A wide sheave guides all the ropes of a car lift down to the counterweight, and this pin carries it. Two fixed plates, 25 mm thick, stand 200 mm apart; measure from the middle between them. Two ball bearings with a 40 mm bore, 30.2 mm wide, are centred 70 mm to each side, with loose spacer sleeves between them and on one outer side. The plates' holes and the sleeves will be made to suit the pin. The ropes press on the sheave with 31.5 kN, always in the same direction. The pin must go in from one side once sheave and bearings are in place, and hold the inner rings tight without drawing the plates together. 40 are needed a year.

To go in from one side, the pin steps down along its length: a 50 mm head, a 40 mm seat and an M24 end, turned from bar and 278 mm long overall.

The head's shoulder sits at 85.1, exactly on the outer bearing's ring, and the head slides freely in its plate. The nut therefore clamps rings, sleeves and the near plate against the shoulder, and doesn't pull on the far plate. The 40 mm seat ends 1 mm short of the near plate, so that the sleeve takes the clamping.

Each bearing carries 15.7 kN. Between them the seat sees 15,700 x 42.5 / 6,283 = 106 MPa. The weak section is the thread at the near plate: 15,700 x 13.5 / 824 = 257 MPa. Mild steel would yield there, so the pin is 42CrMo4. The load never turns relative to the pin, so the seat is 39.98 mm, a sliding fit.

The model, in CadQuery:

```python
"""Deflector pin."""

import cadquery as cq

STRUT = (200, 300, 6)
HOIST_CHEEK_T = 25
BALL_BORE = 40
BALL_W = 30.2
BALL_Z = 70
PIN_HEAD_D, PIN_THREAD_D, PIN_TAIL = 50, 24, 28


def turned(*outline):
    """The solid of a half section (radius, z) about z."""
    return cq.Workplane("XZ").polyline(outline).close().revolve(360, (0, 0), (0, 1))


def pin_outline(gap, cheek, shoulder):
    """From the threaded tip to the head, which lies in the far cheek and bears on the inner ring."""
    tip, neck, end = -gap / 2 - cheek - PIN_TAIL, 1 - gap / 2, gap / 2 + cheek
    a, b, c = PIN_THREAD_D / 2, BALL_BORE / 2 - 0.01, PIN_HEAD_D / 2  # g6 under a ring that stands still
    return [(a - 2, tip), (a, tip + 2), (a, neck), (b - 1, neck), (b, neck + 1), (b, shoulder), (c - 0.5, shoulder), (c, shoulder + 0.5), (c, end - 1), (c - 1, end)]


DEFLECTOR_PIN = pin_outline(STRUT[0], HOIST_CHEEK_T, BALL_Z + BALL_W / 2)
outline = DEFLECTOR_PIN

result = turned((0, outline[0][1]), *outline, (0, outline[-1][1]))
```
